The front of a hire truck carries a rubber safety edge that gets hit and has to be replaced in a depot. This part carries the edge and lets both come off together.

- It fits round the rim of a 50 mm thick steel base plate, whose rim spans 32 to 82 mm above the floor.
- In plan the rim has a front of 1,750 mm radius, corners of 50 mm radius, a 6 mm flat between the front and each corner, and straight sides 830 mm apart.
- The safety edge has a 28 mm high adhesive foot, starting 26 mm above the floor. It ends on each side 249 mm behind the rim's foremost point.
- The edge's 4 mm cable enters the plate 45 mm above the floor and 92 mm left of the middle.
- Keep at least 15 mm above the floor.
- Volume: 150 a year.

Bonding the edge straight to the chassis would mean scraping glue off a truck at every change. A separate strip that unscrews solves that. It is 3 mm mild steel, laser-cut flat with its holes, rolled to the rim's plan and powder-coated. At 150 a year no press tool is needed.

The strip is 52 mm high, from 24 to 76 mm above the floor. The rubber's foot covers 26 to 54 mm, so a clear margin stays above it for the screws at 64 mm. They can be reached with the edge in place.

Ten M5 screws go into the thick rim in five pairs: three across the front and one on each side. An eleventh hole, 5.5 mm wide, passes the cable. The inside follows the rim exactly, so a blow passes through the strip into the base plate. Both ends stop with the rubber.

The six front screws have round 5.5 mm holes, which leave an M5 screw only 0.25 mm each way. A strip rolled round two corners can miss by about 1 mm at its sides, so the four side holes are slots, 5.5 mm high and 8 mm long. They leave 1.5 mm each way along the truck.

CAD program (CadQuery, mm):

```python
"""Bumper band. +x is forward and +y left; x = 0 is 444 mm behind the rim's foremost point, and z = 0 is the strip's lower edge, 24 mm above the floor."""

import math
import cadquery as cq

HALF, CROWN, CROWN_R, CORNER_R = 415, 444, 1750, 50
CORNER_FLAT = 6  # a flat between the two rolled radii
BAND_T, BAND_Z, BAND_H, BUMPER_BACK, BUMPER_Z, BUMPER_H, BAND_SCREW_Z = 3, 24, 52, 195, 26, 28, 64
BAND_SLOT = 8  # length of the side screws' slots, for what the rolled strip misses along the truck
CLEAR = {3: 3.4, 4: 4.5, 5: 5.5, 6: 6.6, 8: 9, 10: 11}


def sin(a):
    return math.sin(math.radians(a))


def cos(a):
    return math.cos(math.radians(a))


CROWN_ANGLE = math.degrees(math.asin((HALF - CORNER_R) / math.hypot(CROWN_R - CORNER_R, CORNER_FLAT)) - math.atan2(CORNER_FLAT, CROWN_R - CORNER_R))


def on_crown(angle, out=0):
    return cq.Vector(CROWN - CROWN_R + (CROWN_R + out) * cos(angle), (CROWN_R + out) * sin(angle), 0)


def plan(out, back):
    """The rim's plan, grown by out: a crowned front, round corners, and sides that run to x = back."""
    a = on_crown(CROWN_ANGLE, out)
    b = a + cq.Vector(-sin(CROWN_ANGLE), cos(CROWN_ANGLE), 0) * CORNER_FLAT
    centre = b - cq.Vector(cos(CROWN_ANGLE), sin(CROWN_ANGLE), 0) * (CORNER_R + out)
    m, c = (centre + cq.Vector(cos(t), sin(t), 0) * (CORNER_R + out) for t in (50, 90))
    left = [(p.x, p.y) for p in (a, b, m, c)] + [(back, c.y)]
    a, b, m, c, d = left
    A, B, M, C, D = [(x, -y) for x, y in left]
    return (
        cq.Workplane("XY")
        .moveTo(*A)
        .threePointArc((CROWN + out, 0), a)
        .lineTo(*b)
        .threePointArc(m, c)
        .lineTo(*d)
        .lineTo(*D)
        .lineTo(*C)
        .threePointArc(M, B)
        .close()
    )


# screws through the crowned front: angle on the crown, height above the floor
BAND_SCREWS = [(a + d, BAND_SCREW_Z) for a in (-8.5, 0, 8.5) for d in (-0.25, 0.25)]
BUMPER_LEAD = (3, BUMPER_Z + BUMPER_H * 2 / 3)

part = plan(BAND_T, BUMPER_BACK).extrude(BAND_H).cut(plan(0, BUMPER_BACK).extrude(BAND_H))

for angle, z in BAND_SCREWS + [BUMPER_LEAD]:
    at = on_crown(angle, 2 * BAND_T) + cq.Vector(0, 0, z - BAND_Z)
    mouth = cq.Plane(origin=at, xDir=(0, 0, 1), normal=(cos(angle), sin(angle), 0))
    part = part.cut(cq.Workplane(mouth).circle(CLEAR[5] / 2).extrude(-3 * BAND_T))

# each slot is cut through both sides at once
slots = (
    cq.Workplane("XZ")
    .pushPoints([(x, BAND_SCREW_Z - BAND_Z) for x in (220, 234)])
    .slot2D(BAND_SLOT, CLEAR[5])
    .extrude(HALF + 2 * BAND_T, both=True)
)

result = part.cut(slots)
```
